Half of a robot claw: this finger grips pieces 20 mm across, square or round, against its partner. Datum: its M3 pivot at the finger's top face, x forward, y toward the claw's middle plane, 9.5 mm away. The partner pivots 19 mm away and drives this finger through module 1 teeth of 20 degrees, 19 to the full circle, so that both open equally, by 46 degrees, to a stop.

The claw's plate lies 0.1 mm above and ends 29.9 mm ahead of the pivot. A gear sweeps below z = -7.1 near the pivot, and a servo horn's holder below z = -4.4 further ahead. Between the fingers the servo's collar, 11.6 mm across, reaches down from the plate to z = -2.1; it is centred on the middle plane, 17.6 mm ahead of the pivot, with a 4.8 mm boss 6 mm behind its centre. The horn's hub, 7 mm across, runs on from it into the holder. The pieces' centres stand about 41 mm ahead, where each jaw presses 3.8 N in use and 7.6 N with the servo stalled. We use 300 a year.

A 4 mm thick root carries five teeth, which cover the 46 degrees of swing. With the servo stalled they pass 7.6 x 41 / 9.5 = 33 N. So the finger is printed solid in PLA, in fine layers. A heel beside the teeth meets the partner's heel at 46 degrees and forms the stop.

Toward the tip the finger thins to a 2.2 mm blade. The jaw stands on it ahead of the plate, 9 mm long and 9.7 mm tall, so it touches a good height of the piece. It is toed in 12 degrees: on a 20 mm piece the finger has turned about that far, and the faces stand parallel. An upright V notch, 1 mm deep, keeps round pieces from rolling out.

The nut is sunk 2.6 mm into the underside, which keeps it clear of the gear below. The pivot is reamed to 3.03 mm.

CAD program (FreeCAD, mm):

```python
"""Right finger."""

import math
import FreeCAD as App
import Part
from FreeCAD import Vector

CLAW_OPEN = 46  # each finger, at its stop
M3_BORE = 3.03  # reamed, for the fingers' screws
NUT_PLAY = 0.25  # across the flats of a pocket
NUT = {3: (5.5, 2.4, 4), 4: (7, 3.2, 5), 6: (10, 5.2, 7)}
CLAW_MODULE = 1
FINGER_TEETH = 19
CLAW_BACKLASH = 0.2
FINGER_Y = CLAW_MODULE * FINGER_TEETH / 2
FINGER_T = 4
BLADE_T = 2.2
FINGER_L, JAW_L, JAW_T, JAW_H = 45.5, 9, 4, 7.5
JAW_TOE, NOTCH_W, NOTCH_DEPTH = 12, 4, 1  # the faces stand parallel on a 20 mm block, and their notches cradle a round one
HEEL = [(0, 0), (-6, 0), (-8, -7.5), (-8, 0.8 - FINGER_Y), (-7.2, -FINGER_Y), (-4.6, -FINGER_Y), (-3.9, -7.1), (-1, -7)]  # the opening stop, as it lies when the two meet
FINGER_NUT_DEPTH = 2.6

ORIGIN, UP = Vector(0, 0, 0), Vector(0, 0, 1)


def spot(radius, degrees, about=(0, 0)):
    return Vector(about[0] + radius * math.cos(math.radians(degrees)), about[1] + radius * math.sin(math.radians(degrees)), 0)


def line(a, b):
    return Part.LineSegment(a, b).toShape()


def arc(a, b, c):
    return Part.Arc(a, b, c).toShape()


def contour(circles):
    """The face that a taut band makes round circles (x, y, r), taken anticlockwise; r = 0 is a corner, r < 0 a hollow."""
    spans = []
    for (ax, ay, ar), (bx, by, br) in zip(circles, circles[1:] + circles[:1]):
        out = math.degrees(math.atan2(by - ay, bx - ax) - math.acos((ar - br) / math.hypot(bx - ax, by - ay)))
        spans.append((spot(ar, out, (ax, ay)), spot(br, out, (bx, by)), out))
    edges = []
    for (x, y, r), (_, arrive, before), (leave, reach, after) in zip(circles, spans[-1:] + spans, spans):
        if r:
            sweep = (after - before) % 360 if r > 0 else -((before - after) % 360)
            edges.append(arc(arrive, spot(r, before + sweep / 2, (x, y)), leave))
        edges.append(line(leave, reach))
    return Part.Face(Part.Wire(edges))


def corners(*points):
    """A polygon's face."""
    return Part.Face(Part.makePolygon([Vector(*p) for p in points + points[:1]]))


def gear(module, teeth, backlash, first, count, rim):
    """A sector of count involute teeth, the first at the angle first, and a plain rim."""
    pressure, addendum, dedendum = math.radians(20), 1, 1.25
    pitch = module * teeth / 2
    base, root, tip = pitch * math.cos(pressure), pitch - dedendum * module, pitch + addendum * module
    start = max(base, root)

    def roll(r):
        return math.degrees(math.tan(math.acos(base / r)) - math.acos(base / r))

    def half(r):
        return 90 / teeth - math.degrees(backlash / 4 / pitch) + roll(pitch) - roll(max(r, base))

    edges, step = [], 360 / teeth
    for k in range(count):
        at = first + k * step
        rise, fall = [[spot(r, at + way * half(r)) for r in (start, (start + tip) / 2, tip)] for way in (-1, 1)]
        flanks = [arc(*rise), line(rise[2], fall[2]), arc(*fall[::-1])]
        if start > root:
            flanks = [line(spot(root, at - half(root)), rise[0]), *flanks, line(fall[0], spot(root, at + half(root)))]
        edges += flanks
        if k < count - 1:
            edges.append(line(spot(root, at + half(root)), spot(root, at + step - half(root))))
    last = first + (count - 1) * step
    a, b = last + step - half(root), first + 360 - step + half(root)
    edges += [line(spot(root, last + half(root)), spot(root, a)), line(spot(root, a), spot(rim, a)),
              arc(spot(rim, a), spot(rim, (a + b) / 2), spot(rim, b)),
              line(spot(rim, b), spot(root, b)), line(spot(root, b), spot(root, first - half(root)))]
    return Part.Face(Part.Wire(edges))


def hexagon(flats, turn=0):
    return corners(*[spot(flats / math.sqrt(3), turn + 60 * k) for k in range(6)])


def pocket(d, turn=0):
    return hexagon(NUT[d][0] + NUT_PLAY, turn)


def upright(face, z0, z1, at=(0, 0)):
    """Extrudes an outline in x and y from z0 to z1."""
    return face.translated(Vector(at[0], at[1], z0)).extrude(Vector(0, 0, z1 - z0))


step = 360 / FINGER_TEETH
grip, setback = -FINGER_Y + 0.1, JAW_L * math.tan(math.radians(JAW_TOE))

sector = upright(gear(CLAW_MODULE, FINGER_TEETH, CLAW_BACKLASH, -90 - 2.5 * step, 5, 6.3), -FINGER_T, 0)
heel = upright(corners(*HEEL).rotated(ORIGIN, UP, -CLAW_OPEN), -FINGER_T, 0)
blade = upright(contour([(0, 0, 6), (15.9, -11, -9), (FINGER_L - JAW_L, grip + setback, 0), (FINGER_L - 1, grip + JAW_T - 1, 1), (16, -13, 18)]), -FINGER_T, 0)
part = sector.fuse(heel).removeSplitter().fuse(blade).removeSplitter()
part = part.cut(corners((12, -15, -FINGER_T), (FINGER_L - JAW_L - 4, -15, -BLADE_T), (FINGER_L + 1, -15, -BLADE_T), (FINGER_L + 1, -15, -FINGER_T)).extrude(Vector(0, 30, 0)))

# jaw, toed in, with an upright notch
jaw = corners((0, 0), (0, JAW_T), (-JAW_L, JAW_T + setback), (-JAW_L, setback))
part = part.fuse(upright(jaw, -BLADE_T, JAW_H, (FINGER_L, grip))).removeSplitter()
notch = corners((-NOTCH_W, -NOTCH_DEPTH), (NOTCH_W, -NOTCH_DEPTH), (0, NOTCH_DEPTH)).rotated(ORIGIN, UP, -JAW_TOE)
part = part.cut(upright(notch, -BLADE_T, JAW_H, (FINGER_L - JAW_L / 2, grip + setback / 2)))

part = part.cut(Part.makeCylinder(M3_BORE / 2, FINGER_T, Vector(0, 0, -FINGER_T)))
part = part.cut(upright(pocket(3), -FINGER_T, FINGER_NUT_DEPTH - FINGER_T))

result = part.removeSplitter().mirror(ORIGIN, Vector(0, 1, 0))
Part.show(result)
```
